- Turns with a robot's column and ends its travel by meeting a fixed steel finger, about 171 degrees either way from straight ahead.
- Datum: the column's axis and the flat underside of the turning deck. The block sits on the deck's tail, opposite the finger at zero.
- Finger: 25 mm wide, between radii 143 and 173 mm; its top is 38 mm below the deck, and 49 mm from radius 158 outward.
- Flat pad for mounting: radii 125 to 198 mm, from 30 mm on one side of the centre plane to 66 mm on the other.
- Keep clear of the reducer, radius 140 mm, and of the base, 73 mm below the deck.
- Force at 158 mm radius: 16 kN at the drive's peak torque, up to 65 kN in a full-speed overrun that bends the finger.
- Coolant mist. 300 a year.

Equal travel both ways needs a striking nose centred on the tail, but the pad offers most room to one side. The block is therefore an L, milled from quenched and tempered 42CrMo4 bar and blackened.

The nose is 20 mm thick, 52 mm long radially and 63 mm deep, so it overlaps the finger by 25 mm and clears the base by 10. The foot runs 62 mm to the roomy side. It is 35 mm thick because it must pass over the finger, with 3 mm to spare, before the nose strikes.

Four M12 screws, heads sunk, hold the foot. Two 10 mm dowels between nose and deck help friction to carry the blow. Four small blind holes are drilled in the nose's face.

With the force at the nose's lower edge, 16 kN x 28 mm / 3467 mm³ gives 129 MPa at its root. An overrun gives 525 MPa nominal, far beyond C45's yield, which is about 305 MPa in a normalised bar of this size. Even fully plastic, a nose of C45 would fold at 1.5 x 305 MPa x 3467 mm³ / 28 mm = 57 kN, short of the 65 kN. So the steel is 42CrMo4, quenched and tempered, which yields at 650 MPa in this size, 1.24 times the overrun's stress. The block is still inspected whenever the finger is replaced.

The model, in FreeCAD:

```python
"""Stop block. The origin lies on the deck's underside, 169 from the column's axis, with x toward that axis, z up,
and y toward the far side, where the pad has more room."""

import FreeCAD as App
import Part
from FreeCAD import Vector

CLEARANCE = {12: 13.5}  # ISO 273 medium
COUNTERBORE = {12: 20}
X, Y, Z = Vector(1, 0, 0), Vector(0, 1, 0), Vector(0, 0, 1)
END_ROOM = 1  # in a blind hole

# Of 42CrMo4, quenched and tempered: an overrun puts 525 MPa on the nose's root, which would fold in C45
STOP_BLOCK = (52, 20, 63)
STOP_FOOT = (62, 35)  # reach toward the far side, thickness
STOP_BLOCK_SCREWS = [(x, y) for x in (-14, 14) for y in (22, 46)]
STOP_BLOCK_GRIP = 22
STOP_BLOCK_DOWELS = [(x, 2) for x in (-14, 14)]
DOWEL_D, DOWEL_SEATED = 10, 10

length, width, height = STOP_BLOCK
reach, thickness = STOP_FOOT

# The nose, with its lower corners rounded, and the foot
nose = Part.makeBox(length, width, height, Vector(-length / 2, -width / 2, -height))
corners = [e for e in nose.Edges
           if abs(e.CenterOfMass.z + height) < 1e-6 and abs(abs(e.CenterOfMass.x) - length / 2) < 1e-6]
nose = nose.makeFillet(8, corners)
foot = Part.makeBox(length, width / 2 + reach, thickness, Vector(-length / 2, -width / 2, -thickness))
block = nose.fuse(foot).removeSplitter()

cuts = []
for x, y in STOP_BLOCK_SCREWS:
    cuts.append(Part.makeCylinder(CLEARANCE[12] / 2, thickness + 2, Vector(x, y, -thickness - 1), Z))
    cuts.append(Part.makeCylinder(COUNTERBORE[12] / 2, thickness - STOP_BLOCK_GRIP + 1, Vector(x, y, -STOP_BLOCK_GRIP), -Z))
for x, y in STOP_BLOCK_DOWELS:
    cuts.append(Part.makeCylinder(DOWEL_D / 2, DOWEL_SEATED + END_ROOM, Vector(x, y, 0), -Z))
for x, z in ((-16, -17), (0, -30), (0, -41), (0, -52)):
    cuts.append(Part.makeCylinder(5 / 2, 6, Vector(x, -width / 2, z), Y))

for cut in cuts:
    block = block.cut(cut)

result = block.removeSplitter()
Part.show(result)
```
